- Roof of a small outrunner's rotor: it ties the magnet ring to the shaft and carries the propeller. Product volume calls for 200,000 a year.
- Heights from the motor's mounting face.
- Shaft: a 2.03 mm collar, with a flange that stops this part at z = 6.4.
- Steel ring: 13.8 mm outside, 12.6 mm bore, top edge at z = 6.4; it must run true.
- Twelve magnets, each a 21° arc, from 5.65 to 6.28 mm radius and with tops at z = 5.9, evenly spaced.
- Fixed inside: a stator 11 mm across, with coils up to z = 6.55 and out to 4.8 mm radius.
- The propeller's hub, 4.3 mm across, stands at z = 8.35.
- Up to 80,000 rpm, 4.5 mN m and 0.65 N of thrust. Air must pass through to cool the coils.

True running at 80,000 rpm asks for the shaft hole and the ring's seat to be cut in one chucking, so the part is turned. Aluminium 6061-T6 is light and keeps flux out of the roof. Pockets and windows are milled afterwards.

The hole is reamed to 2.0 mm, 0.03 mm under the collar, and is 1.95 mm long. A 12.65 mm spigot presses into the ring's 12.6 mm bore and centres it.

The spigot's lower 0.8 mm is cut into twelve teeth. The pockets between them are 21.6° wide, so each magnet drops in with 0.3° of play a side and needs no spacing jig.

The recess inside is 11.6 mm across, 0.3 mm clear of the stator all round, and its roof at z = 6.85 is 0.3 mm above the coils. Six windows open that roof for cooling air. The crown is a flat 4.4 mm across, enough for the hub.

The model, in CadQuery:

```python
"""Rotor top."""

import math
import cadquery as cq

LEAD_IN = 0.3  # the length of the cone at the mouth of each fit
WIDE_LEAD = LEAD_IN * math.tan(math.radians(30))  # what it takes off the radius
BEARING_W = 1.2
UPPER_BEARING = 4.7
TUBE_TOP = UPPER_BEARING + BEARING_W
BELL_D, BELL_BORE, RING_Z, RING_H = 13.8, 12.6, 3.4, 3.0  # the ring's wall carries the flux from magnet to magnet
POLES = 12
MAGNET_ARC = 21
SPIGOT_H = 0.5
SPIGOT_D = BELL_BORE + 0.05
COMB_H, POCKET_PLAY = 0.8, 0.3  # twelve teeth on the spigot space the magnets, with this play in degrees on each side
RIM_Z = RING_Z + RING_H
RIM_H, RIM_CHAMFER, CROWN_D, CROWN_Z = 0.9, 0.45, 4.4, 8.35
MAGNET_TOP = RIM_Z - SPIGOT_H
COMB_Z = MAGNET_TOP - COMB_H
RECESS_D, RECESS_Z, BOSS_D, TOP_BORE = 11.6, 6.85, 3.8, 2
STEP_H = 0.2
FLANGE_T = 0.3
BOSS_Z = TUBE_TOP + STEP_H + FLANGE_T
WINDOW_IN, WINDOW_OUT, WINDOW_CORNER = 2.65, 5.75, 0.8
NARROW_HALF, WIDE_HALF = 7, 31  # half the angle between two corners' centres: inside on a narrow window, outside on a wide one


def polar(r, degrees):
    return (r * math.cos(math.radians(degrees)), r * math.sin(math.radians(degrees)))


def turned(points):
    """A solid of revolution about z from its (radius, z) outline."""
    return cq.Workplane("XZ").polyline(points).close().revolve(360, (0, 0, 0), (0, 1, 0))


def window_centres(wide):
    """The centres of a window's rounded corners, about +x."""
    r0, r1 = WINDOW_IN + WINDOW_CORNER, WINDOW_OUT - WINDOW_CORNER
    return [(r0 + 0.1, 0), polar(r1, -WIDE_HALF), polar(r1, WIDE_HALF)] if wide else [polar(r0, -NARROW_HALF), (r1, 0), polar(r0, NARROW_HALF)]


def window(wide):
    points = window_centres(wide)
    if wide:
        outline = (
            cq.Workplane("XY")
            .moveTo(*points[1])
            .threePointArc((WINDOW_OUT - WINDOW_CORNER, 0), points[2])
            .lineTo(*points[0])
            .close()
        )
    else:
        outline = cq.Workplane("XY").polyline(points).close()
    return outline.offset2D(WINDOW_CORNER).extrude(CROWN_Z)


def top_outline():
    """The turned outside of the rotor top, from the spigot's root up to the crown."""
    r = BELL_D / 2
    return [(SPIGOT_D / 2, RIM_Z), (r, RIM_Z), (r, RIM_Z + RIM_H - RIM_CHAMFER), (r - RIM_CHAMFER, RIM_Z + RIM_H), (CROWN_D / 2, CROWN_Z)]


spigot, bore, pocket = SPIGOT_D / 2, TOP_BORE / 2, MAGNET_ARC / 2 + POCKET_PLAY
part = turned([(bore, CROWN_Z), (bore, BOSS_Z + LEAD_IN), (bore + WIDE_LEAD, BOSS_Z), (BOSS_D / 2, BOSS_Z), (BOSS_D / 2, RECESS_Z), (RECESS_D / 2, RECESS_Z),
               (RECESS_D / 2, COMB_Z), (spigot - WIDE_LEAD, COMB_Z), (spigot, COMB_Z + LEAD_IN), *top_outline()])
for k in range(6):
    part = part.cut(window(k % 2).rotate((0, 0, 0), (0, 0, 1), 60 * k))

magnet_pocket = (
    cq.Workplane("XY", origin=(0, 0, COMB_Z))
    .polyline([polar(WINDOW_IN, -pocket), polar(BELL_D, -pocket), polar(BELL_D, pocket), polar(WINDOW_IN, pocket)])
    .close()
    .extrude(COMB_H)
)
for k in range(POLES):
    part = part.cut(magnet_pocket.rotate((0, 0, 0), (0, 0, 1), 360 / POLES * k))

result = part
```
